In a die that taps threads, a small sprung table backs the strip and sinks with it at every stroke. Three upright pins guide it.

Heights count from the top of the lower shoe.

- The shoe, 40 mm thick, has a 12 mm through hole for each pin. A base plate, 20 mm thick, lies on the shoe with matching 12 mm holes.
- The base has no other dowels into the shoe: the pins must also locate it there, and it must lift off with its pins in.
- The table has a hardened 12 mm bush, 19 mm long, for each pin. Its underside moves between 23.5 and 20 mm.
- Strip passes over the table, so no pin may ever stand above its top.
- The taps turn the table with 3.5 N m. The pins stand 155 mm apart along it.
- 50 strokes a minute, in oil mist with fine copper.
- 36 a year.

One pin does three jobs along its length, so it has one nominal diameter, 12 mm, and three fits. The foot, 11 mm long, is 11.97 mm and slips into the shoe, where it locates the base. The next 20 mm is 12.03 mm and presses into the base. The top 18.5 mm is 11.96 mm and runs in the table's bush.

The side load is small: 3.5 N m over 155 mm is 23 N. Wear decides the material, 100Cr6, turned, hardened and ground.

The length follows from the table's lowest position, where its top is at 39 mm. The pin ends 0.5 mm lower, at 38.5 mm, as no shoulder sets its height: pressed 0.2 mm high, a pin that ends level with the table stands 0.2 mm proud, while this one is still 0.3 mm below. With the table up, about 14 mm of the bush is still guided.

The foot has a 0.5 mm chamfer and the top one of 0.8 mm, to enter their holes easily. The M4 thread in the top was meant for a puller, but is too weak for one. Pressed in with 0.03 mm of interference, the seat grips with some 200 MPa on 754 mm², and at a friction of 0.1 it takes about 15 kN to move; an M4 screw breaks at about 11 kN, even in class 12.9. To change a pin, lift the base off and press the pin out by its foot.

CAD program (CadQuery, mm):

```python
"""Float pin. Pressed in the base; its foot slips into the shoe, and locates the base there.

z = 0 is the end of the foot, 11 mm below the top of the shoe.
"""

import cadquery as cq

PITCH = {3: 0.5, 4: 0.7, 5: 0.8, 6: 1, 8: 1.25, 12: 1.75, 16: 2}
TAP_DRILL = {3: 2.5, 4: 3.3, 5: 4.2, 6: 5, 8: 6.8, 12: 10.2, 16: 14}
THREAD_DEPTH = {4: 10, 5: 12, 8: 20}
PLAY = 0.04
TIGHT = 0.03
SLIP = 0.03
BASE_T = 20
FLOAT_PIN_D = 12
FLOAT_PIN_L = 49.5  # ends 0.5 mm below the table's lowest top, in case it is pressed in a little high
FLOAT_PIN_SEAT = 11


def blind_threads(body, size):
    """Tapped from the top face, and drilled three pitches further."""
    body = body.faces(">Z").workplane().hole(size, THREAD_DEPTH[size])
    return body.faces(">Z").workplane().hole(TAP_DRILL[size], THREAD_DEPTH[size] + 3 * PITCH[size])


seat = FLOAT_PIN_SEAT + BASE_T
pin = (
    cq.Workplane("XY")
    .circle((FLOAT_PIN_D - SLIP) / 2)
    .extrude(FLOAT_PIN_SEAT)
    .faces("<Z").edges().chamfer(0.5)
    .faces(">Z").workplane()
    .circle((FLOAT_PIN_D + TIGHT) / 2)
    .extrude(BASE_T)
    .faces(">Z").workplane()
    .circle((FLOAT_PIN_D - PLAY) / 2)
    .extrude(FLOAT_PIN_L - seat)
    .faces(">Z").edges().chamfer(0.8)
)
pin = blind_threads(pin, 4)  # too weak to draw the pressed pin

result = pin
```
